By sliding 60 mm towards its knob, this part raises the deck of a microplate sealer by 35 mm and keeps both ends of it in step. It runs in an aluminium groove 12.4 mm wide and 2 deep; in mm up from the groove's floor, and along from the first lift pin with the deck at its lowest, two 8 mm steel pins cross it at 0 and 180, 14 up, and together carry 100 N; on the knob's side a brass nut has its screw axis 43 up, its foot 23 below that axis and M4 screws at 80 and 88, while the 10 mm screw itself stays in place and ends at 52. A carriage passes 62.75 up, spilt ethanol can reach the groove, no grease is wanted near the samples, and 80 are needed a year.

Two equal slots in one bar lift both pins together, with no chain or second screw. Each is 8.1 mm wide and rises 35 mm over 60 mm, so 100 N of load needs a push of 100 x 35 / 60 = 58 N before friction.

Acetal slides dry on steel and aluminium and stands ethanol. At 12 mm thick the bar has 0.2 mm of play on each side of the groove, and a pin presses on it with 50 / cos 30° / (8 x 12) = 0.6 MPa.

The outline is milled. The top, 59 mm up, leaves 6 mm of material over the slots' upper ends and clears the carriage by 3.75 mm. Towards the knob the bar drops to 20 mm, where the nut's foot sits on M4 threads 12 mm deep.

The first hump has a sloping shoulder. With the bar drawn in, the screw's end lies about 3 mm from it, where an upright shoulder would have struck the screw. Inside corners have a 6 mm radius, which a 10 mm cutter can follow.

The part in build123d (millimetres):

```python
"""Wedge bar, placed as with the deck at its lowest: the first lift pin is at x = -90, the groove's floor at z = 10, and the knob lies towards -x."""

from math import atan2, degrees, hypot
from build123d import *

UP = (0, 0, 1)
FRONT = (0, 1, 0)
RIGHT = (1, 0, 0)
LEFT = (-1, 0, 0)
BELOW = (Align.CENTER, Align.CENTER, Align.MAX)
CUT = Mode.SUBTRACT


def grid(us, vs):
    return [(u, v) for u in us for v in vs]


def pair(half, middle=0):
    return middle - half, middle + half


PITCH = {2.5: 0.45, 3: 0.5, 3.5: 0.6, 4: 0.7, 5: 0.8, 6: 1, 8: 1.25, 10: 1.5, 16: 1.5, 20: 1.5}
FLOOR = 12
LIFT = 35
WEDGE_RUN = 60
WEDGE_T = 12
GROOVE = 2
FOLLOWERS = pair(90)
FOLLOWER_Z = 24
FOLLOWER_D = 8
NUT_X = -164
NUT_SEAT = 30
NUT_HOLES = (-14, -6)


def at(point, way=UP, x=None):
    """A place whose z points along way."""
    return Plane(point, x_dir=x or (FRONT if way in (LEFT, RIGHT) else RIGHT), z_dir=way).location


def on_z(z, points, about=(0, 0)):
    return [(x + about[0], y + about[1], z) for x, y in points]


def drill(points, way, d, depth, sink=0):
    """Holes into a face that looks along way."""
    with Locations(*[at(p, way) for p in points]):
        Cylinder(d / 2, depth, align=BELOW, mode=CUT)
        if sink:
            Cone(d / 2, sink / 2, (sink - d) / 2, align=BELOW, mode=CUT)


def tap(points, way, m, depth):
    """Blind threads, drilled three pitches deeper."""
    drill(points, way, m, depth)
    drill(points, way, m - PITCH[m], depth + 3 * PITCH[m])


low, top, (first, second) = FLOOR - GROOVE, FOLLOWER_Z + LIFT + 10, FOLLOWERS
hump = [(WEDGE_RUN + 14, NUT_SEAT), (WEDGE_RUN + 14, top), (WEDGE_RUN - 10, top), (-12, top - LIFT - 1), (-12, NUT_SEAT)]
with BuildPart() as bar:
    with BuildSketch(Plane.XZ) as side:
        Polygon((NUT_X - 20, low), (second + hump[0][0], low), *[(second + u, z) for u, z in hump[1:4]], (second - 17, NUT_SEAT),
                *[(first + u, z) for u, z in hump[:4]], (first - 17, NUT_SEAT), (NUT_X - 20, NUT_SEAT), align=None)
        fillet([v for v in side.vertices() if abs(v.Y - NUT_SEAT) < 0.01 and v.X > NUT_X], 6)
        with Locations(*[(x + WEDGE_RUN / 2, FOLLOWER_Z + LIFT / 2) for x in FOLLOWERS]):
            SlotCenterToCenter(hypot(WEDGE_RUN, LIFT), FOLLOWER_D + 0.1, rotation=degrees(atan2(LIFT, WEDGE_RUN)), mode=CUT)
    extrude(amount=WEDGE_T / 2, both=True)
    tap(on_z(NUT_SEAT, grid(NUT_HOLES, [0]), (NUT_X, 0)), UP, 4, 12)

result = bar.part
```
